A pneumatic cylinder of 50.8 mm bore needs the closure for its rear end, 2,000 a year, for clean air at up to 17.2 bar. Measured from its flat outer face, the tube's end (57.08 mm outside, 50.83 mm bore) sits at 11.6 mm and seals on a 51 x 1.2 mm O-ring; the piston, flat out to 46 mm, lands at the same height with 0.3 J and must start again on air from a radial 1/8-27 NPT fitting at 180 degrees. Seen from inside, four #10 screws on a 64.4 mm circle, the first at 67.5 degrees, clamp it with 16.6 kN, their 7.9 x 4.8 mm heads below the outer face, and four #10 mounting screws pass through on a 68.3 mm circle from 45 degrees, all within 90 mm diameter and 14 mm thickness.

The port decides the thickness: a 1/8 NPT thread is 10.24 mm across at its mouth, so 12.7 mm leaves 1.2 mm on each side. I turn the disc from 6061-T6 bar in two chuckings, then drill, tap and groove it on the mill and anodise it black. The tube sits in a 57.15 mm seat, 1.1 mm deep, which leaves 0.85 mm of metal over the end of the port's tap drill. The O-ring groove in the seat's floor is 0.95 mm deep for 21% squeeze and ends at 53.4 mm, so the tube's outer rim bears on the floor outside it.

A 4 mm drilling passes 2.3 mm beneath that groove and meets a riser 17.5 mm from the centre. The riser opens into a recess 40 mm across and 0.8 mm deep, which spreads air under the seated piston. Counterbores 5.1 mm deep sink the clamping screws' heads by 0.3 mm.

The model, in build123d:

```python
"""Rear cap."""

from math import radians, tan
from build123d import *

DISC_D = 79.4
DISC_T = 12.7
EDGE = 0.3  # chamfer on rims and mouths
DRILL_POINT = 140
TAP_LEAD = 2.5  # pitches at a tap's tip that leave no full thread
SEAT_D = 57.15
SEAT_DEPTH = 1.1  # leaves 0.85 of metal over the end of the port's tap drill
SEAT_Z = DISC_T - SEAT_DEPTH  # the floor, from a disc's outer face
ORING_BORE, ORING_CORD = 51, 1.2
ORING_D = ORING_BORE + ORING_CORD
ORING_GROOVE_D = ORING_D + ORING_CORD
ORING_GROOVE_W, ORING_GROOVE_DEPTH = 1.7, 0.95  # 21% squeeze, 70% full
HOLES = 4
MOUNT_PCD, MOUNT_ANGLE = 68.3, 45
TIE_PCD, TIE_ANGLE = 64.4, MOUNT_ANGLE + 22.5
CLEAR_D = 5.2
CBORE_D = 8.7
CBORE_DEPTH = 5.1
PORT_D, PORT_PITCH, PORT_TAPER = 10.24, 25.4 / 27, 1 / 16  # major diameter at the mouth
PORT_Z = DISC_T / 2
PORT_HAND_L, PORT_WRENCH_L = 4.1, 3 * PORT_PITCH  # L1 and L3: a fitting is hand tight, then wrench tight, at 6.9
PORT_THREAD_L = PORT_HAND_L + PORT_WRENCH_L + PORT_PITCH  # 7.9 of full thread, with a turn for the gauge's tolerance
PORT_TAP_L = PORT_THREAD_L + TAP_LEAD * PORT_PITCH  # 10.2 to the tip of a short-projection taper tap
PORT_DRILL_D = 8.8
PORT_DRILL_L = 11.7
AIR_D = 4  # drillings from port to chamber
AIR_R = 17.5  # where they open into the chamber
AIR_L = DISC_D / 2 - AIR_R + 1  # along the port's axis
RISER_L = DISC_T - PORT_Z + 0.5  # down from the inner face
RECESS_D, RECESS_DEPTH = 40, 0.8  # lets air reach a seated piston
BASE = (Align.CENTER, Align.CENTER, Align.MIN)


def point_length(d, angle=DRILL_POINT):
    """Height of a cone of that diameter and included angle."""
    return d / 2 / tan(radians(angle / 2))


def half_section(*corners):
    """A sketch through (radius, z) corners, to revolve about Z."""
    with BuildSketch(Plane.XZ) as section:
        Polygon(*corners, align=None)
    return section.sketch


def circles(part, d, *heights):
    """The round edges of that diameter at those heights."""
    rounds = part.edges().filter_by(GeomType.CIRCLE)
    return [e for e in rounds if abs(2 * e.radius - d) < 1e-4 and any(abs(e.arc_center.Z - z) < 1e-4 for z in heights)]


def blind_hole(d, depth):
    """A drilled hole from z = 0 down, with its point."""
    with BuildPart() as hole:
        revolve(half_section((0, 0), (0, -depth - point_length(d)), (d / 2, -depth), (d / 2, 0)), Axis.Z)
    return hole.part


def tapped_hole(d, tap_l, drill_d, drill_l, taper=0):
    """A blind tapped hole from z = 0 down: chamfer, thread to the tap's tip, tap drill and point."""
    mouth_r, tip_r = ((d - depth * taper) / 2 for depth in (EDGE, tap_l))
    with BuildPart() as hole:
        revolve(half_section((0, 0), (0, -tap_l), (tip_r, -tap_l), (mouth_r, -EDGE), (mouth_r + EDGE, 0)), Axis.Z)
        add(blind_hole(drill_d, drill_l))
    return hole.part


def end_disc():
    """The disc with its tube seat, port, air drillings and mounting holes. The outer face is z = 0, the tube stands on top."""
    port = tapped_hole(PORT_D, PORT_TAP_L, PORT_DRILL_D, PORT_DRILL_L, PORT_TAPER)
    air, riser = blind_hole(AIR_D, AIR_L), blind_hole(AIR_D, RISER_L)
    with BuildPart() as disc:
        Cylinder(DISC_D / 2, DISC_T, align=BASE)
        chamfer(circles(disc, DISC_D, 0, DISC_T), EDGE)
        # Tube seat, with the O-ring's groove in its floor
        with Locations((0, 0, DISC_T)):
            Hole(SEAT_D / 2, SEAT_DEPTH)
        chamfer(circles(disc, SEAT_D, DISC_T), EDGE)
        with BuildSketch(Plane.XY.offset(SEAT_Z)):
            Circle(ORING_GROOVE_D / 2)
            Circle(ORING_GROOVE_D / 2 - ORING_GROOVE_W, mode=Mode.SUBTRACT)
        extrude(amount=-ORING_GROOVE_DEPTH, mode=Mode.SUBTRACT)
        # Port, and the drillings that lead under the tube into the chamber
        with Locations(Location((-DISC_D / 2, 0, PORT_Z), (0, -90, 0))):
            add([port, air], mode=Mode.SUBTRACT)
        with Locations((-AIR_R, 0, DISC_T)):
            add(riser, mode=Mode.SUBTRACT)
        # Mounting holes
        with PolarLocations(MOUNT_PCD / 2, HOLES, MOUNT_ANGLE):
            Hole(CLEAR_D / 2)
        chamfer(circles(disc, CLEAR_D, DISC_T), EDGE)
    return disc.part


blank = end_disc()
with BuildPart() as cap:
    add(blank)
    chamfer(circles(cap, CLEAR_D, 0), EDGE)
    # Air recess under the piston
    with Locations((0, 0, DISC_T)):
        Hole(RECESS_D / 2, SEAT_DEPTH + RECESS_DEPTH)
    # Tie screw holes
    with PolarLocations(TIE_PCD / 2, HOLES, TIE_ANGLE):
        Hole(CLEAR_D / 2)
        Cylinder(CBORE_D / 2, CBORE_DEPTH, align=BASE, mode=Mode.SUBTRACT)
    chamfer(circles(cap, CLEAR_D, DISC_T), EDGE)
    chamfer(circles(cap, CBORE_D, 0), EDGE / 2)

result = cap.part
```
